An electrical plug must sit on the axis of a turning prosthetic wrist. The same part closes the wrist's drum and keeps its bearings in.

Depths are from the drum's lower face.

- Drum bore: 26 mm.
- Bearing: its outer ring starts 4 mm deep and may be touched only outside 23.2 mm diameter.
- The turning shaft ends 1.5 mm deep; its retaining ring is 23.8 mm across and lies 3 to 4 mm deep.
- Two M3 threads in the face, opposite each other, 16.8 mm from the axis.
- Plug: M10 × 0.75 thread with a 15 mm flange on the outside; at most 0.15 mm off axis.
- Axial push on the bearings: 40 N.
- Largest diameter: 45 mm.
- Quantity: 200 a year.

One turned part can centre the plug and hold the bearing if its spigot and its thread share a set-up. The spigot is 25.96 mm in a 26 mm bore, so its play puts the plug's thread at most 0.02 mm off axis, well inside the 0.15 mm allowed.

The spigot is 4 mm long and just reaches the bearing's outer ring. Its 24.2 mm bore clears the retaining ring by 0.2 mm a side and leaves a thin 0.88 mm wall, enough for 40 N of end load.

A 2 mm flange, 43 mm across, lies on the drum with two 3.4 mm holes for M3 screws. In the middle the floor is 3 mm thick, which gives the plug four turns of thread and stays 0.5 mm clear of the shaft.

6061 aluminium turns cleanly and is light; anodising guards it against sweat.

The part in FreeCAD (millimetres):

```python
"""Plug holder. Its spigot keeps the bearings in and centres the plug on their axis.

z = 0 is the flange's outer face. The drum's lower face lies at z = 2, and depths in the drum run from there toward +z.
"""

import FreeCAD as App
import Part
from FreeCAD import Vector

INSERT_D = 45
INSERT_Z = (-37, -12.2)
WRIST_BEARING = (17, 26, 5)
WRIST_BEARING_Z = (-33, -19)
DETENT_R = 16.8
HOLDER_T = 2
PLUG_D = 10
HOLDER_FLOOR = 3
HOLDER_BORE = 24.2


def lathe(profile):
    """Revolves points (diameter, z)."""
    points = [Vector(d / 2, 0, z) for d, z in profile]
    face = Part.Face(Part.makePolygon(points + points[:1]))
    return face.revolve(Vector(0, 0, 0), Vector(0, 0, 1), 360)


HOLDER_H = HOLDER_T + WRIST_BEARING_Z[0] - INSERT_Z[0]
HOLDER_OUTSIDE = [(WRIST_BEARING[1] - 0.45, HOLDER_H), (WRIST_BEARING[1] - 0.04, HOLDER_H - 0.3), (WRIST_BEARING[1] - 0.04, HOLDER_T), (INSERT_D - 2, HOLDER_T), (INSERT_D - 2, 0)]
HOLDER_INSIDE = [(HOLDER_BORE, HOLDER_H), (HOLDER_BORE, HOLDER_FLOOR)]
HOLDER_HOLES = [Part.makeCylinder(3.4 / 2, HOLDER_T + 2, Vector(x, 0, -1)) for x in (-DETENT_R, DETENT_R)]

part = lathe([*HOLDER_OUTSIDE, (PLUG_D, 0), (PLUG_D, HOLDER_FLOOR), *HOLDER_INSIDE[::-1]])
result = part.cut(HOLDER_HOLES)
Part.show(result)
```
